- Carries a 3.7 kg monitor head on two pivots above a base plate. Datum: counter under the pivots; x forward, z up, mm.
- Base plate top at z = 10, M4 threads at x 0 and 36, y ±51.
- Pivots: 8 mm shafts on the axis x 0, z 203. Greased 18 mm washers clamp a wall on each side with 640 N and rub on both its faces; outer faces at y ±39.
- Flat, the head's plates must land at z 215, behind the axis, within y ±30. With 40 N on the head's edge, 174 mm behind the axis, that is about 550 N there and 9 N m at the base.
- Head up, two stop noses at y ±32 must be stopped at x -12.5, z 193, with 320 N each. Two spring legs bear on the same face at z 173.
- Two 7.3 mm plastic bosses pass fore and aft at y ±6, z 198.
- Leads with a 34 x 16 mm plug run down inside and leave rearward at the foot. The plugs pass through a hole in the base plate, x -24 to 22, y ±22, and the leads lie in a slot that runs rearward from it.
- Above z 172, covers limit it to y ±39.5 and x 9.5.
- 20,000 a year.

One strip of 2.5 mm mild steel does all of this as a channel open to the front. Its two cheeks are the rubbing walls. The web behind them, with its front face at x -12.5, meets the stop noses and the spring legs.

A 60 mm wide tongue of the web rises to z 215 and takes the head's plates when flat. The cheeks are 24 mm deep at the top, to stay inside the covers, and widen to 59 mm at the base.

The feet turn outward, which leaves the inside free for plugs. Each front screw holds about 125 N. At 12 mm from the cheek, on 25 mm of foot, that bends the foot to about 60 MPa, well under the steel's 235 MPa yield.

The web stops 5 mm above the base plate so that leads pass under it. Two 7.6 mm holes clear the bosses. Foot holes of 5.5 mm allow for scatter from the bends.

It is made in a progressive die. Phosphate holds the grease on the rubbing faces.

The part in FreeCAD (millimetres):

```python
"""Upright."""

import FreeCAD as App
import Part
from FreeCAD import Vector

PIVOT_Z = 203
BACK = 15
SHEET_CORNER = 3
M4_CLEAR = 4.5
STEEL, PLATE_T = 2.5, 3
PLATE_Z = BACK - PLATE_T
CHEEK_Y, CHEEK_R, WEB_X, TONGUE_W, PIVOT_HOLE = 39, 9, -15, 60, 8.2
NECK_SCREWS = [(-6, -5), (6, -5)]
NECK_WELL = 7.6
FOOT_H = 6
BASE_T = 4
BASE_TOP = FOOT_H + BASE_T
UPRIGHT_FOOT, UPRIGHT_X0, UPRIGHT_X1, UPRIGHT_KNEE = 58, -7, 44, 135
UPRIGHT_SCREWS = [(x, y) for x in (0, 36) for y in (-51, 51)]

knee = BASE_TOP + 2 * STEEL
arc_mid = CHEEK_R / 2**0.5

# the cheeks' outline
outline = Part.makePolygon([
    Vector(x, -CHEEK_Y, z)
    for x, z in [
        (0, PIVOT_Z + CHEEK_R),
        (WEB_X, PIVOT_Z + CHEEK_R),
        (WEB_X, knee),
        (UPRIGHT_X1, knee),
        (UPRIGHT_X1, knee + 2 * STEEL),
        (CHEEK_R, UPRIGHT_KNEE),
        (CHEEK_R, PIVOT_Z),
    ]
])
crown = Part.Arc(
    Vector(CHEEK_R, -CHEEK_Y, PIVOT_Z),
    Vector(arc_mid, -CHEEK_Y, PIVOT_Z + arc_mid),
    Vector(0, -CHEEK_Y, PIVOT_Z + CHEEK_R),
).toShape()
upright = Part.Face(Part.Wire(outline.Edges + [crown])).extrude(Vector(0, 2 * CHEEK_Y, 0))
corners = [e for e in upright.Edges if e.BoundBox.XMax < WEB_X + 0.1 and e.BoundBox.ZLength > 1]
upright = upright.makeFillet(2 * STEEL, corners)
pivot_hole = Part.makeCylinder(
    PIVOT_HOLE / 2, 2 * CHEEK_Y, Vector(0, -CHEEK_Y, PIVOT_Z), Vector(0, 1, 0)
)

# the room between the cheeks
inside = Part.makeBox(
    UPRIGHT_X1 - WEB_X,
    2 * (CHEEK_Y - STEEL),
    PIVOT_Z + 2 * CHEEK_R,
    Vector(WEB_X + STEEL, -(CHEEK_Y - STEEL), 0),
)
corners = [
    e for e in inside.Edges if e.BoundBox.XMax < WEB_X + STEEL + 0.1 and e.BoundBox.ZLength > 1
]
inside = inside.makeFillet(STEEL, corners)
upright = upright.cut(pivot_hole).cut(inside)

# the feet, bent outwards to an inside radius of STEEL
bend_y = CHEEK_Y + STEEL
outer_mid = 2 * STEEL / 2**0.5
inner_mid = STEEL / 2**0.5
sole = Part.makePolygon([
    Vector(UPRIGHT_X0, bend_y, BASE_TOP),
    Vector(UPRIGHT_X0, UPRIGHT_FOOT, BASE_TOP),
    Vector(UPRIGHT_X0, UPRIGHT_FOOT, BASE_TOP + STEEL),
    Vector(UPRIGHT_X0, bend_y, BASE_TOP + STEEL),
])
inner_bend = Part.Arc(
    Vector(UPRIGHT_X0, bend_y, BASE_TOP + STEEL),
    Vector(UPRIGHT_X0, bend_y - inner_mid, knee - inner_mid),
    Vector(UPRIGHT_X0, CHEEK_Y, knee),
).toShape()
ankle = Part.makePolygon([
    Vector(UPRIGHT_X0, CHEEK_Y, knee),
    Vector(UPRIGHT_X0, CHEEK_Y, knee + 1),
    Vector(UPRIGHT_X0, CHEEK_Y - STEEL, knee + 1),
    Vector(UPRIGHT_X0, CHEEK_Y - STEEL, knee),
])
outer_bend = Part.Arc(
    Vector(UPRIGHT_X0, CHEEK_Y - STEEL, knee),
    Vector(UPRIGHT_X0, bend_y - outer_mid, knee - outer_mid),
    Vector(UPRIGHT_X0, bend_y, BASE_TOP),
).toShape()
profile = Part.Wire(sole.Edges + [inner_bend] + ankle.Edges + [outer_bend])
foot = Part.Face(profile).extrude(Vector(UPRIGHT_X1 - UPRIGHT_X0, 0, 0))
corners = [e for e in foot.Edges if e.BoundBox.YMin > UPRIGHT_FOOT - 0.1 and e.BoundBox.ZLength > 1]
foot = foot.makeFillet(SHEET_CORNER, corners)
other_foot = foot.mirror(Vector(0, 0, 0), Vector(0, 1, 0))

# the mount plate rests on this tongue when the screen is flat
tongue = Part.makeBox(
    STEEL, TONGUE_W, 2 * PLATE_Z, Vector(WEB_X, -TONGUE_W / 2, PIVOT_Z - PLATE_Z)
)
tongue = tongue.makeFillet(1.5, [e for e in tongue.Edges if e.BoundBox.XLength > 1])
neck_wells = [
    Part.makeCylinder(NECK_WELL / 2, STEEL, Vector(WEB_X, y, PIVOT_Z + z), Vector(1, 0, 0))
    for y, z in NECK_SCREWS
]
screw_holes = [
    Part.makeCylinder(M4_CLEAR / 2 + 0.5, knee, Vector(x, y, 0)) for x, y in UPRIGHT_SCREWS
]

result = upright.multiFuse([foot, other_foot, tongue]).removeSplitter()
result = result.cut(neck_wells + screw_holes)
Part.show(result)
```
